- This piece is the sacrificial part of a robot's swing stop. In a crash it must shorten and absorb energy, and then be replaced.
- Two work at once, one above the other. Together they take 5.9 kJ, so 3 kJ each.
- Measured from the floor of its pocket in a steel post: the pocket is 35 mm across and 24 deep, with an M6 thread through the middle of its floor.
- A rubber bumper closes the free end. Its plug is 20.8 mm across and 8 long; its head is 6 thick, and its face must stand 93 mm from the floor.
- The striking slider can follow for 59 mm.
- The post bears up to 60 kN from each.
- Indoors. 2,000 a year.

The slider first squeezes the bumper's 6 mm head nearly flat, at little force, which leaves the sleeve about 53 of the 59 mm. Absorbing 3 kJ in 53 mm needs a steady force of at least 57 kN, and the post allows 60. A thin steel tube that folds up gives such a force.

The bumper's plug sets the bore at 20.5 mm. With an outside of 25.4, a stock bar size, the section is 177 mm². At about 310 MPa, between the yield and the strength of mild steel, it folds at 55 kN and takes 2.9 kJ, so as drawn it falls 0.1 kJ short. Before it is made, the bore must be cut down to 20.2 mm, into which the rubber plug still presses. The section is then 186 mm², which folds at 58 kN and takes 3.1 kJ. The margin is small, so this must be tested. Mild steel varies by more than the 5% between 57 and 60 kN, so a sleeve from each batch of bar must be crushed first, and the batch used only if it folds between these two.

The sleeve is sawn to 87 mm from bar, bored with a flat drill and blackened. A floor 3 mm thick stays at the back, with a hole for an M6 screw whose head sits inside the bore. A new sleeve therefore goes in from the front. The pocket leaves 4.8 mm round the sleeve, where the folds can spread.

CAD program (OpenSCAD, mm):

```openscad
// Crush sleeve.

$fn = 96;

CLEARANCE = 6.6;  // M6
CRUSH_SLEEVE = [25.4, 20.5, 87];  // diameter, bore, length
CRUSH_FLOOR = 3;
eps = 0.01;

module crush_sleeve() {
    d = CRUSH_SLEEVE[0];
    bore = CRUSH_SLEEVE[1];
    length = CRUSH_SLEEVE[2];

    difference() {
        cylinder(d = d, h = length);

        translate([0, 0, CRUSH_FLOOR])
            cylinder(d = bore, h = length - CRUSH_FLOOR + eps);

        // Clearance hole for the screw
        translate([0, 0, -eps])
            cylinder(d = CLEARANCE, h = CRUSH_FLOOR + 2 * eps);
    }
}

crush_sleeve();
```
